Main wheel legs on our foam jet are removable, and each needs a holder under the wing. That makes 100,000 holders a year, the same piece left and right.

Datum is the middle of the mouth, which faces outboard. The wing's foam begins 0.85 mm above it and ends 10.4 mm above it. For the holder the foam is recessed to 1.8 mm above the datum, with slots for its anchor up to 7.35 mm, and room for a catch to spring up to 2.6 mm. The leg's clip goes in level: a U of 1 mm wire, 8 mm wide between centre lines, with its crossbar 9.5 mm inside the mouth and one side sprung. Pushing in and pulling out should take 5 to 10 N by hand.

The wheel's centre is 9.4 mm outboard of the mouth, 40 mm below it and 4.15 mm behind its middle. A hard landing puts 3.5 N upward on it. The foam begins to crush at between 0.15 and 0.2 MPa.

Landing tries to lever the holder out of the wing. A flat flange alone, 17 × 11.5 mm, would bear on only 134 mm² of foam, as the catch takes up the middle. It would press on the foam with 3.5 × 15 / 273 + 3.5 × 4.15 / 535 + 3.5 / 134 = 0.25 MPa at its outer rear corner, which crushes it. So a fence 5.5 mm high stands up from three sides of the flange into the wing. Glued on both faces, it takes much of the moment as shear, and 3 mm of foam remain above it.

The clip's pocket is 1.4 mm thick, so the wire lies flat without rattling much. A slit tongue in the upper wall carries a nib that snaps behind the crossbar at about 3 N; the sprung side's friction adds the rest. ABS suits both the tongue, at 1.4% strain, and the glue. The piece is symmetrical fore and aft, so one injection mould serves both wings.

The model, in CadQuery:

```python
"""Gear socket."""

import math
import cadquery as cq

FINE_DRAFT = 0.6  # on plastics
SHUT_DRAFT, SLIM_SHUT_DRAFT = 4, 3  # where the mould's halves shut on each other, and where there is little room for that
WALL = 1.1
WIRE_D = 1
CLIP_WIDTH = 8
CLIP_DEPTH = 9.5
CLIP_PLAY = 0.3
SOCKET_LENGTH = 11.5
SOCKET_FLANGE = 17
POCKET_THICK = 1.4
FENCE_HEIGHT = 5.5
FENCE_WALL = 1.3
CATCH_WIDTH = 3.6
CATCH_SLIT = 1
CATCH_Z = (1.8, 9.5)
NIB_WIDTH, NIB_TIP_X, NIB_Z, NIB_RAMPS = 2, 0.05, (8.1, 8.5), (15, 30)  # its nib, ramped for the way in and the way out
POCKET_WIDTH = CLIP_WIDTH + WIRE_D + CLIP_PLAY + 0.16
SOCKET_THICK, SOCKET_WIDTH, CATCH_WINDOW = POCKET_THICK + 2 * WALL, POCKET_WIDTH + 2 * WALL, CATCH_WIDTH + 2 * CATCH_SLIT


def tan(degrees):
    return math.tan(math.radians(degrees))


def about(middle, size):
    return middle - size / 2, middle + size / 2


def block(xs, ys, zs, draft=FINE_DRAFT):
    """A block or a pocket with draft: full size at the first z, narrowing toward the second."""
    height = zs[1] - zs[0]
    base = cq.Plane((sum(xs) / 2, sum(ys) / 2, zs[0]), (1, 0, 0), (0, 0, math.copysign(1, height)))
    return cq.Workplane(base).rect(abs(xs[1] - xs[0]), abs(ys[1] - ys[0])).extrude(abs(height), taper=draft)


def clip_pocket():
    return block(about(0, POCKET_THICK), about(0, POCKET_WIDTH), (0, CLIP_DEPTH + WIRE_D / 2 + 0.1))


def nib_window(down_to):
    return block((NIB_TIP_X - 0.26, SOCKET_THICK / 4), about(0, NIB_WIDTH + 0.55), (SOCKET_LENGTH, down_to), draft=SHUT_DRAFT)


def slit_parting():
    """All that lies outward of the leaning plane on which the mould's halves shut in the slits."""
    plane = cq.Plane((POCKET_THICK / 2 - 0.23, 0, SOCKET_LENGTH), (0, 1, 0), (1, 0, tan(SLIM_SHUT_DRAFT)))
    return cq.Workplane(plane).rect(50, 50).extrude(50)


def slit_grooves():
    """The slits' inner part, which runs out to the mouth."""
    left, right = (
        block((0, SOCKET_THICK / 2), about(y, CATCH_SLIT + 0.4), (0, CATCH_Z[1]))
        for y in about(0, CATCH_WIDTH + CATCH_SLIT)
    )
    return left.union(right).cut(slit_parting())


def clip_socket(*anchors):
    """A flat pocket for a leg's clip; z runs in from the mouth. Two slits free a tongue in one wall, whose nib gives 0.35 as the clip's crossbar passes."""
    wall, (root, tip), lean = POCKET_THICK / 2, CATCH_Z, (SOCKET_LENGTH - CATCH_Z[0]) * tan(FINE_DRAFT)
    slit = [(CATCH_WIDTH / 2 - lean, tip), (CATCH_WIDTH / 2, root), (CATCH_WINDOW / 2, root), (CATCH_WINDOW / 2 + lean, SOCKET_LENGTH)]
    rise_in, rise_out = ((wall - NIB_TIP_X) / tan(ramp) for ramp in NIB_RAMPS)
    slits = (
        cq.Workplane("YZ")
        .polyline([*slit, *[(-y, z) for y, z in slit[::-1]]])
        .close()
        .extrude(SOCKET_THICK / 2 + 0.1)
        .intersect(slit_parting())
    )
    nib = (
        cq.Workplane("XZ")
        .polyline([(wall, NIB_Z[0] - rise_in), (wall, NIB_Z[1] + rise_out), (NIB_TIP_X, NIB_Z[1]), (NIB_TIP_X, NIB_Z[0])])
        .close()
        .extrude(NIB_WIDTH / 2, both=True)
    )
    socket = block(about(0, SOCKET_THICK), about(0, SOCKET_WIDTH), (0, SOCKET_LENGTH))
    for anchor in anchors:
        socket = socket.union(anchor)
    return (
        socket.cut(clip_pocket())
        .cut(nib_window(tip + 0.1))
        .cut(slit_grooves())
        .cut(block(about(0, POCKET_THICK + 0.6), about(0, POCKET_WIDTH + 0.6), (0, 0.4), draft=45))
        .union(nib)
        .cut(slits)
    )


def make_gear_socket():
    """A main leg's socket, with x up: its flange lies against the wing, and a fence round three sides stands up into the foam."""
    back, length = SOCKET_THICK / 2, (0, SOCKET_LENGTH)
    fence = (back - 0.5, back + FENCE_HEIGHT)
    return clip_socket(block((back - WALL - 0.1, back), about(0, SOCKET_FLANGE), length),
                       block(fence, about(0, SOCKET_FLANGE), (0, WALL)),
                       *[block(fence, about(y, FENCE_WALL), length) for y in about(0, SOCKET_FLANGE - FENCE_WALL)])


result = make_gear_socket()
```
